Laboratories fill, seal, freeze and spin 96 samples in this plate. Datum: centre of the footprint, at bench level.

- Nests: outline 127.76 x 85.48 mm, within 0.25, corners R1.6 to 4.8; flange 2.41 mm high, at least 1.27 wide.
- Pipettes: 12 x 8 wells at 9 mm pitch, centred on the datum; the last liquid gathers centrally.
- Mat: round plugs for 6.6 to 6.8 mm bores, reaching 4 mm down, with 1.09 ml of ice below them.
- Foil: sealed round each well by a platen at 1,470 N, plate on a bench.
- Rotor: 6,000 g with 1 g of water a well, on a flat carrier.
- Empty plates locate on each other.
- Water, ethanol, bleach, DMSO; -80 to 121 °C.
- At most 48 mm high and 110 g.
- Orientation can be felt; there is room to mark coordinates beside the wells.
- 1,000,000 a year; straight-pull tooling, no assembly.

Heat, DMSO and the ban on assembly point to a single injection moulding in medical polypropylene.

The plugs set a round 6.7 mm bore. With 0.5° of draft and a round bottom, a depth of 40.3 mm leaves 1.11 ml below them, just enough for the ice. Raised rims give the foil a separate 0.5 mm ring at each well.

A solid block would be far too heavy, so 0.7 mm tubes hang from a 1.3 mm deck. That deck alone would fail under the platen. Webs between the tubes, and ribs out to the skirt, turn the inner rows and columns into deep beams.

Even these would yield at 6,000 g. The wells therefore hang only 1 mm above the carrier, and the flat ends of the middle ones come to rest on it.

The foot is recessed 1.2 mm to drop over another plate's deck, where the rib ends land. One corner is cut away to show orientation, and flat deck margins take the print.

CAD program (CadQuery, mm):

```python
"""Plate."""

import cadquery as cq
from math import cos, radians, sin, sqrt, tan

HEIGHT = 42
WALL = 1.3  # deck and skirt
DRAFT, SKIRT_DRAFT = 0.5, 1
SLOPE, SKIRT_SLOPE = tan(radians(DRAFT)), tan(radians(SKIRT_DRAFT))
BASE_L, BASE_W, BASE_R = 127.76, 85.48, 3.2  # ANSI/SLAS 1 footprint
FLANGE_H, FLANGE_W = 2.41, 1.5  # ANSI/SLAS 3 short flange
STEP_H, STEP_R, ROOT_R = 4.5, 2.2, 0.2
STACK_DEPTH, STACK_PLAY, STACK_R = 1.2, 0.3, 1  # recess that drops over the deck of another plate
SKIRT_L, SKIRT_W, SKIRT_R = 123.9, 81.6, 2  # at the base; the width is over the front panel
PANEL_L, PANEL_RISE = 102, 1  # raised panel on the front
DECK_EDGE_R = 0.4  # the margins behind and left of the wells take the printed coordinates
BEVEL, LEDGE_Z = 7.5, 25  # cut corner at well H1
COLUMNS, ROWS, PITCH = 12, 8, 9  # ANSI/SLAS 4: centred, so A1 lies 14.38 and 11.24 from the edges
RIM_D, RIM_ROOT, BORE = 8, 0.15, 6.7
RIM_H = 0.75  # the most that a standard plate clears when it is stacked on the deck
MOUTH_D, LEAD_IN_H = 7, 0.5
WELL_Z, WELL_WALL = 1, 0.7  # standard clearance under the wells, which a hard spin closes; 1.2 ml to the brim
PAD_SINK = 0.3  # the outside of each round bottom lies this much lower and ends in a flat that bears on the carrier
WEB_TIP, WEB_R, WEB_Z = 0.5, 1.2, 6.5  # webs from tube to tube, with hollow flanks
RIB_AT_WELL, RIB_AT_SKIRT = 0.65, 1.15  # thin at the well, so that its bore stays round
RIB_SEAT, RIB_RAKE, RIB_RISE = 6.5, 65, 1  # inside their seat, the ribs' ends rise clear of the rims of a plate below
GRID_L, GRID_W = (COLUMNS - 1) * PITCH, (ROWS - 1) * PITCH
DECK_Z = HEIGHT - RIM_H
CEILING_Z = DECK_Z - WALL
WELL_DEPTH = HEIGHT - WELL_Z - WELL_WALL


def rounded_block(length, width, radius, height, taper):
    """A rounded rectangle, extruded from the base with a taper."""
    outline = cq.Sketch().rect(length, width).vertices().fillet(radius)
    return cq.Workplane("XY").placeSketch(outline).extrude(height, taper=taper)


def grid(part, columns, rows):
    """Copies of part at the pitch of the wells, centred on the plate."""
    shape = part.val()
    return (
        cq.Workplane("XY")
        .rarray(PITCH, PITCH, columns, rows)
        .eachpoint(lambda loc: shape.moved(loc))
    )


def envelope(inset):
    """Skirt, front panel and cut corner as one solid, drawn in all round by inset."""
    top, ledge = DECK_Z - inset, LEDGE_Z - inset
    body = rounded_block(
        SKIRT_L - 2 * inset, SKIRT_W - PANEL_RISE - 2 * inset, SKIRT_R - inset / 2, top, SKIRT_DRAFT
    ).translate((0, PANEL_RISE / 2, 0))
    panel_w = SKIRT_W / 2 - inset
    panel = (
        cq.Workplane("XY")
        .center(0, -panel_w / 2)
        .rect(PANEL_L - 2 * inset, panel_w)
        .extrude(top, taper=SKIRT_DRAFT)
    )

    diagonal = cq.Plane(
        origin=(-SKIRT_L / 2, PANEL_RISE - SKIRT_W / 2, 0), xDir=(1, 1, 0), normal=(1, -1, 0)
    )
    depth = BEVEL / sqrt(2) + inset
    corner = (
        cq.Workplane(diagonal)
        .polyline([(0, ledge), (depth, ledge), (depth + SKIRT_SLOPE * (top - ledge), top), (0, top)])
        .close()
        .extrude(BEVEL, both=True)
    )
    return body.union(panel).cut(corner).faces(">Z").edges().fillet(DECK_EDGE_R)


def web():
    """A tie along x between two tubes; its hollow flanks lean by the draft and run out into both walls."""
    height, width = CEILING_Z - WEB_Z, WEB_TIP + 2 * WEB_R
    body = cq.Workplane("XY").box(PITCH - BORE, width, height, centered=(True, True, False))
    for side in (-1, 1):
        flank = (
            cq.Workplane("XY")
            .cylinder(3 * height, WEB_R)
            .rotate((0, 0, 0), (1, 0, 0), -side * DRAFT)
            .translate((0, side * width / 2, 0))
        )
        body = body.cut(flank)
    return body.translate((0, 0, WEB_Z))


def rib(well_x, skirt_x):
    """A wedge along x from the well at well_x to the outside of the skirt at skirt_x."""
    start, thin, thick = well_x + BORE / 2 - WELL_WALL, RIB_AT_WELL / 2, RIB_AT_SKIRT / 2
    height = CEILING_Z - STACK_DEPTH
    # The outline is that of the lower edge, widened by the draft at the ceiling.
    return (
        cq.Workplane("XY", origin=(0, 0, CEILING_Z))
        .polyline([(start, -thin), (skirt_x, -thick), (skirt_x, thick), (start, thin)])
        .close()
        .offset2D(SLOPE * height, "intersection")
        .extrude(-height, taper=DRAFT)
    )


def bracing():
    """Webs and ribs make a beam of each inner row and column, from skirt to skirt."""
    braces = cq.Workplane("XY")
    for turn in (0, 180):
        row_rib = rib(GRID_L / 2, SKIRT_L / 2).rotate((0, 0, 0), (0, 0, 1), turn)
        column_rib = rib(GRID_W / 2, SKIRT_W / 2).rotate((0, 0, 0), (0, 0, 1), turn + 90)
        braces = braces.union(grid(row_rib, 1, ROWS - 2)).union(grid(column_rib, COLUMNS - 2, 1))

    # The ribs' lower ends rest on the deck of the plate below in a stack.
    seat = (
        cq.Workplane("XY", origin=(0, 0, STACK_DEPTH))
        .rect(GRID_L + 2 * RIB_SEAT, GRID_W + 2 * RIB_SEAT)
        .extrude(RIB_RISE, taper=RIB_RAKE)
    )
    braces = braces.cut(seat)

    tie = web()
    return braces.union(grid(tie, COLUMNS - 1, ROWS)).union(
        grid(tie.rotate((0, 0, 0), (0, 0, 1), 90), COLUMNS, ROWS - 1)
    )


def bore_radius(z):
    return BORE / 2 - SLOPE * (HEIGHT - z)


def well(wall, sink, *mouth):
    """A tapered, round-bottomed solid, wall larger than the bore; mouth: its upper outline as (r, z)."""
    radius = bore_radius(HEIGHT - WELL_DEPTH) / (1 - SLOPE)
    centre_z = HEIGHT - WELL_DEPTH + radius - sink
    outer = radius + wall - SLOPE * sink
    middle, end = radians((90 + DRAFT) / 2), radians(DRAFT)
    body = (
        cq.Workplane("XZ")
        .moveTo(0, centre_z - outer)
        .threePointArc(
            (outer * cos(middle), centre_z - outer * sin(middle)),
            (outer * cos(end), centre_z - outer * sin(end)),
        )
        .polyline([*mouth, (0, HEIGHT)], includeCurrent=True)
        .close()
        .revolve(360, (0, 0, 0), (0, 1, 0))
    )
    return body.cut(cq.Workplane("XY").circle(RIM_D).extrude(WELL_Z))


def bore():
    """The inside of a well, with the lead-in at its mouth."""
    lead_z = HEIGHT - LEAD_IN_H
    return well(0, 0, (bore_radius(lead_z), lead_z), (MOUTH_D / 2, HEIGHT))


def level(part, z):
    """The flat faces of part at height z."""
    return part.faces("|Z").filter(lambda face: abs(face.Center().z - z) < 0.01)


mid_deck = DECK_Z - WALL / 2
tube = well(WELL_WALL, PAD_SINK, (bore_radius(mid_deck) + WELL_WALL, mid_deck), (RIM_D / 2, HEIGHT))

# The open underside; the stacking recess leaves the foot standing under the skirt
shrink = 2 * (SKIRT_SLOPE * DECK_Z - STACK_PLAY)
inner_r, inner_h = SKIRT_R - WALL / 2, STEP_H - WALL
hollow = (
    rounded_block(SKIRT_L - shrink, SKIRT_W - shrink, STACK_R, STACK_DEPTH, SKIRT_DRAFT)
    .faces(">Z")
    .edges()
    .fillet(ROOT_R)
    .union(rounded_block(SKIRT_L - 2 * WALL, SKIRT_W - 2 * WALL, inner_r, inner_h, SKIRT_DRAFT))
    .union(envelope(WALL))
    .cut(bracing())
)

# Flange, step and skirt
plate = (
    rounded_block(BASE_L, BASE_W, BASE_R, FLANGE_H, DRAFT)
    .union(rounded_block(BASE_L - 2 * FLANGE_W, BASE_W - 2 * FLANGE_W, STEP_R, STEP_H, SKIRT_DRAFT))
    .union(envelope(0))
)
for z in (FLANGE_H, STEP_H):
    ledge = level(plate, z)
    plate = ledge.newObject(ledge.val().innerWires()).edges().fillet(ROOT_R)
plate = plate.cut(hollow)

# Wells
plate = plate.union(grid(tube, COLUMNS, ROWS)).cut(grid(bore(), COLUMNS, ROWS))
deck = level(plate, DECK_Z)
plate = deck.newObject(deck.val().innerWires()).edges().chamfer(RIM_ROOT)

# The rounded rear corners inside the skirt are parted at the top of the step's hollow.
corner = (
    cq.Workplane("XZ", origin=(SKIRT_L / 2 - WALL - inner_r, SKIRT_W / 2 - WALL - inner_r, 0))
    .polyline([(0, 0), (inner_r, 0), (inner_r - SKIRT_SLOPE * inner_h, inner_h), (0, inner_h)])
    .close()
    .revolve(90, (0, 0, 0), (0, 1, 0))
)
plate = plate.cut(corner, clean=False).cut(corner.mirror("YZ"), clean=False)

result = plate
```
